A two-piece link of adjustable length pushes the carriage of a vacuum gate valve. This part is the half at the lever's knee. Measure from the knee pin's centre.

- The 3.96 mm knee pin runs between two lever plates, 8 mm wide and 4.2 mm apart. The link folds to 41° from the lever.
- The other half ends in an M4 stud pointing at the knee. Its tip is at 21.5 mm and its thread runs out to 32.5 mm. A 2.2 mm thick nut on the stud locks the two together.
- The pins at the two ends are set 42 mm apart by turning one half in the other, with room to go shorter.
- Push along the link when the valve is shut: 470 N/cos 24.5° = 516 N.
- It works at 10⁻⁹ mbar, where trapped air would leak out for days, and is baked at 150 °C.
- 300 are needed a year.

This half has to be thin at the knee and thick enough at the other end to hold a thread. It is turned from 8 mm bar of 304 stainless, then milled flat and reamed.

The flats leave a 4 mm blade, with 0.1 mm to spare beside each lever plate. They run to 16.5 mm from the pin. Beyond that the part is a 7 mm round barrel, too thick to enter the gap, but with the link folded it stays more than 4 mm clear of the plates' edges.

The barrel ends at 27 mm and is tapped M4, 8 mm deep. The stud enters 5.5 mm, and the remaining 2.5 mm lets the link be shortened. The barrel leaves 1.5 mm of wall round the thread.

A blind thread would trap air behind the stud, so a 1.5 mm cross hole opens its bottom to the vacuum.

At the eye the pin presses with 516/(4 × 4) = 32 MPa, which annealed 304 carries easily.

The model, in build123d:

```python
"""Lower link."""

from math import radians, tan
from build123d import *

UP, DOWN = (Align.CENTER, Align.CENTER, Align.MIN), (Align.CENTER, Align.CENTER, Align.MAX)
SIDES = (1, -1)
PITCH = {3: 0.5, 4: 0.7, 5: 0.8, 8: 1.25}
EDGE = 0.5
DRILL_POINT = 140
LINK_T = 4
LINK_W = 8
PIN_D = 4
ROD_THREAD = 4
EYE_CHAMFER = 1.8
BARREL_D, BARREL_H, BARREL_DEPTH, BARREL_VENT = 7, (16, 27), 8, 1.5
BARREL_VENT_H = BARREL_H[1] - BARREL_DEPTH - 2 * PITCH[ROD_THREAD]


def section(points):
    """Half the section of a round piece, from (radius, height) corners."""
    with BuildSketch(Plane.XZ) as half:
        with BuildLine():
            Polyline(points, close=True)
        make_face()
    return half.sketch


def band(inner, outer, start, width):
    """The section of a groove or ring between two diameters."""
    return section([(inner / 2, start), (outer / 2, start), (outer / 2, start + width), (inner / 2, start + width)])


def drilled(d, depth, angle=DRILL_POINT):
    """A blind hole down from the origin, with the drill's point."""
    with BuildPart() as hole:
        revolve(section([(0, 0), (d / 2, 0), (d / 2, -depth), (0, -depth - d / 2 / tan(radians(angle / 2)))]), Axis.Z)
    return hole.part


def tapped(d, depth):
    """A blind thread down from the origin, drilled three pitches deeper."""
    with BuildPart() as hole:
        add(drilled(d - PITCH[d], depth + 3 * PITCH[d]))
        Cylinder(d / 2, depth, align=DOWN)
    return hole.part


def circles(part, d, *heights):
    """The round edges of that diameter at those heights."""
    return [e for e in part.edges().filter_by(GeomType.CIRCLE) if abs(2 * e.radius - d) < 1e-4 and any(abs(e.arc_center.Z - h) < 1e-4 for h in heights)]


def eye_bar(shoulder, d, length):
    """A round bar with a flatted eye at the origin, turned down to d from the shoulder on."""
    with BuildPart() as bar:
        revolve(band(0, LINK_W, -LINK_W / 2, LINK_W / 2 + shoulder), Axis.Z)
        chamfer(circles(bar, LINK_W, -LINK_W / 2), EYE_CHAMFER)
        Cylinder(d / 2, length, align=UP)
        with Locations([(0, s * LINK_T, shoulder + EDGE) for s in SIDES]):
            Box(LINK_W, LINK_T, length, align=DOWN, mode=Mode.SUBTRACT)
        with Locations(Rot(90, 0, 0)):
            Hole(PIN_D / 2)
    return bar.part


with BuildPart() as lower:
    add(eye_bar(BARREL_H[0], BARREL_D, BARREL_H[1]))
    with Locations((0, 0, BARREL_H[1])):
        add(tapped(ROD_THREAD, BARREL_DEPTH), mode=Mode.SUBTRACT)
    with Locations(Pos(0, 0, BARREL_VENT_H) * Rot(90, 0, 0)):
        Hole(BARREL_VENT / 2)

result = lower.part
```
